- Holds the four end-stop buffers for two swinging links of a robot, between the cheeks of its turret.
- Datum: the middle of the holder's place on a level pad of the turret's iron deck. The pad is 80 mm fore and aft, and reaches the left cheek and 130 mm to the right. The iron there is 26 mm thick. Two 30 mm holes, through which a driver reaches screws below, cut the pad's rear edge: their centres lie 37 mm behind the middle, 17.5 mm to the left and 65.5 mm to the right. The left cheek is 126 mm from the middle, the right one 174 mm; both are left as cast.
- Buffers: polyurethane, 90 mm across, 60 mm high, each with an M16 stud 25 mm long. One pair faces forward, one backward. Their axes lie 55 mm above the pad, 46.5 mm to the right and 76 mm to the left.
- The links arrive 95 mm ahead of the middle and 95 mm behind it.
- Worst blow: 140 kN on one buffer.
- 300 needed yearly.

The links arrive 95 mm from the middle and the buffers are 60 mm high, so the block is 70 mm thick. It is 100 mm tall and 247 mm long, from 122 mm left of the middle to 125 mm right of it, which backs each 90 mm buffer fully. A left end 125 mm from the middle would leave only 1 mm to the cheek, and the block might not go in, as a cast face may stand 2 mm off its place. So that end is 3 mm shorter: that leaves 4 mm, and still backs the left buffer, whose rim lies 121 mm from the middle. A plain bar does this, sawn from S355 and drilled from three sides.

Each buffer axis is one M16 thread right through, which takes a stud from either face.

A 140 kN blow 55 mm up tips the block with 7.7 kN m. Eight M16 screws at about 120 kN each clamp it with 960 kN; a joint 70 mm deep then opens only at 960 × 0.07 / 6 = 11 kN m, or about 10 kN m with the pad's two holes. The screws stand in two rows, spaced to miss the buffer threads and those holes, with their heads sunk 16 mm. An M16 × 110 then uses the full 26 mm of iron.

S235 would be too soft for these screws. Each head bears on about 182 mm², with 120 000 / 182 = 660 MPa, where S235 takes about 490 MPa; the heads would sink in and the clamping would fade. So the bar is S355, which takes about 760 MPa.

Held by its screws alone, the block would also slip. With friction of 0.15 each pair of screws holds 36 kN, and a blow on the left buffer turns the block about the right-hand pair, 172 mm away: it would slip at 36 × (200 + 144 + 77) / 172 = 88 kN, not 140 kN. So a heavy-duty 20 × 45 spring pin stands under each buffer axis, midway between the two buffer faces, half in the block and half in the deck. Each pin bears 140 kN in single shear, and friction helps it. The turret's designer is asked for two 20 mm holes to match, drilled through the pad 46.5 mm to the right of the middle and 76 mm to the left.

The model is in CadQuery:

```python
"""Buffer block, of S355: x forward, y up from the pad, z to the right, from the middle of its place on the pad."""

import math
import cadquery as cq

SHOULDER = (330, 935)  # from the waist axis and the top of the turntable bearing
JIG_POINT = 118
M16_CLEAR, M16_HEAD = 17.5, 24  # ISO 4762 and ISO 273
DECK = 640
BLOCK, BLOCK_AT, BLOCK_SEAT = (70, 100, 250), (352, -24), DECK + 10
BLOCK_TRIM = 3  # comes off the block's left end, as the cheek beside it is left as cast
BLOCK_BOLTS = [(x, z) for x in (-18, 18) for z in (-104, -48, 19, 96)]
BUFFER_STUD = (16, 25)
DRIVE_PIN = (20, 45, 4, 3.2)  # ISO 8752: diameter, length, wall, taper
BUFFER_BELOW = 230
ARM_SIDES = (-55, 100)
ARM_MIDDLE = sum(ARM_SIDES) / 2
CRANK_EARS = -100

BUFFER_SPOTS = [(SHOULDER[1] - BUFFER_BELOW - BLOCK_SEAT, middle - BLOCK_AT[1]) for middle in (ARM_MIDDLE, CRANK_EARS)]

block = (
    cq.Workplane("XY")
    .box(BLOCK[0], BLOCK[1], BLOCK[2] - BLOCK_TRIM, centered=(True, False, True))
    .translate((0, 0, BLOCK_TRIM / 2))
)

# deck screws
block = (
    block.copyWorkplane(cq.Workplane("ZX", origin=(0, BLOCK[1], 0)))
    .pushPoints([(z, x) for x, z in BLOCK_BOLTS])
    .cboreHole(M16_CLEAR, M16_HEAD + 2, 16)
)

# buffers
block = (
    block.copyWorkplane(cq.Workplane("YZ", origin=(BLOCK[0] / 2, 0, 0)))
    .pushPoints(BUFFER_SPOTS)
    .hole(BUFFER_STUD[0])
)

# spring pins: drilled holes for one half of each, they take the blow
pin_radius, pin_depth = DRIVE_PIN[0] / 2, DRIVE_PIN[1] / 2 + 0.5
point = pin_radius / math.tan(math.radians(JIG_POINT / 2))
for _, z in BUFFER_SPOTS:
    pin_hole = (
        cq.Workplane("XY", origin=(0, 0, z))
        .polyline([(0, 0), (pin_radius, 0), (pin_radius, pin_depth), (0, pin_depth + point)])
        .close()
        .revolve(360, (0, 0), (0, 1))
    )
    block = block.cut(pin_hole)

result = block
```
